- Carries the magnets of an eight-pole servo rotor and closes their magnetic circuit.
- Datum: the core's front end, on the shaft axis.
- Outside: 24 magnets in three rows of 25 mm. Each is 24 mm wide, with a 34.05 mm inner radius that includes 0.05 mm for glue. Rows are turned 5° from one another.
- Inside: a shaft seat of 32.05 mm, within 0.008 mm, from 6 mm to 69 mm. A 37 mm shaft collar ends at 6 mm and is the axial stop.
- 21.6 N m peak, reversing, at up to 3,000 rpm; low inertia is welcome.
- 6,000 a year.

Three rows of 25 mm set a plain round drum, 68 mm across and 75 mm long. With no flats, the rows can be glued at any angle, so the 5° steps cost nothing.

The shaft's stop lies 6 mm inside the front end, so that end is dished 54 mm across and 6 mm deep. The rear has the same dish. Together they remove about 0.14 kg. The rim keeps 7 mm of steel under the magnets. Half a magnet, 12 mm at an assumed 0.8 T, asks 1.4 T of it, which C45 carries.

The bore is 32 H7, shrunk on the shaft. The loosest pair still has 0.017 mm of interference and grips with about 500 N m, far above the peak, so there is no keyway to upset the balance.

Drum, bore and one dish are turned from bar in one chucking, which keeps the magnets' seat true to the shaft.

The part in CadQuery (millimetres):

```python
"""Rotor core. A steel drum, dished at both ends"""

import cadquery as cq

LEAD_IN = 0.5
STACK_L = 75
CORE_D = 68
CORE_BORE = 32
CORE_DISH_D = 54
CORE_DISH = 6

CORE_DISH_PROFILE = [
    (CORE_DISH_D / 2 + LEAD_IN, 0),
    (CORE_DISH_D / 2, LEAD_IN),
    (CORE_DISH_D / 2, CORE_DISH),
    (CORE_BORE / 2 + LEAD_IN, CORE_DISH),
    (CORE_BORE / 2, CORE_DISH + LEAD_IN),
]

front = [(CORE_D / 2, LEAD_IN), (CORE_D / 2 - LEAD_IN, 0), *CORE_DISH_PROFILE]
core = (
    cq.Workplane("XZ")
    .polyline(front + [(r, STACK_L - z) for r, z in front[::-1]])
    .close()
    .revolve(360, (0, 0, 0), (0, 1, 0))
)

result = core
```
